- The face that a cabinet door's magnets pull against, on the right upright of the front frame.
- Magnets: two, 10 mm across, 110 mm above and below the door's mid-height, on one vertical line. Each sits behind 1 mm of plastic. Together they should pull about 12 N.
- The shut door rests on this part, which keeps it 1 to 1.5 mm off the frame.
- The upright is 16.8 mm wide, and the magnets' line runs 7.8 mm from its inner edge. The door is 241 mm high.
- The frame, 0.6 mm sheet, has 3.2 mm holes on that line, 85 mm above and below mid-height. In front of them the door's back is hollow, 12 mm deep, out to 6 mm beyond that line and to 100 mm above and below mid-height.
- A finger recess at the door's mid-height leaves this part in view, between black surfaces.
- Warm, damp air; the door shuts on it daily.
- 30,000 a year.

The magnets need a ferritic steel, and damp air calls for a stainless one. Type 430 is both; 304 would hardly hold the door.

One strip serves both magnets and also fills the view through the finger recess. It is 15 × 238 mm with 2 mm corners, so it stays inside the upright and behind the door, and reaches 2.5 mm past each magnet at the sides. At 1.2 mm thick it gives the magnets more steel than the frame's sheet alone and sets the door's distance from the frame.

Two 3.2 mm holes match the frame's and take 3 mm rivets, clear of the magnets by about 19 mm. The rivets' heads, 5.3 mm across, stand 1.8 mm proud in the hollow of the door's back, so the door still rests on the strip. A compound die cuts outline and holes in one stroke, which keeps the strip flat for the door to rest on. Black paint, 25 µm thick, then makes it disappear behind the door's edge. The pull is to be measured on a first sample, paint included.

The model, in OpenSCAD:

```openscad
// Striker.

$fn = 96;

FOOT_H = 20;
T = 0.6;
THRUST_WASHER = [6.4, 12, 1.6];
SEAT_H = 0.5;
STRIKER = [15, 238, 2];
STRIKER_T = 1.2;
DOOR_H = 241;
DOOR_LOW = FOOT_H + THRUST_WASHER[2] + SEAT_H;
DOOR_Z = DOOR_LOW + DOOR_H / 2;
RIVET = [3, STRIKER_T + T, 5.3, 1.8];  // shank, grip, head
RIVET_ZS = [DOOR_Z - 85, DOOR_Z + 85];
STRIKER_HOLES = [for (z = RIVET_ZS) [0, z - DOOR_Z]];

length = STRIKER[0];
width = STRIKER[1];
radius = STRIKER[2];

linear_extrude(STRIKER_T)
    difference() {
        offset(r = radius)
            offset(delta = -radius)
                square([length, width], center = true);
        for (p = STRIKER_HOLES)
            translate(p)
                circle(d = RIVET[0] + 0.2);
    }
```
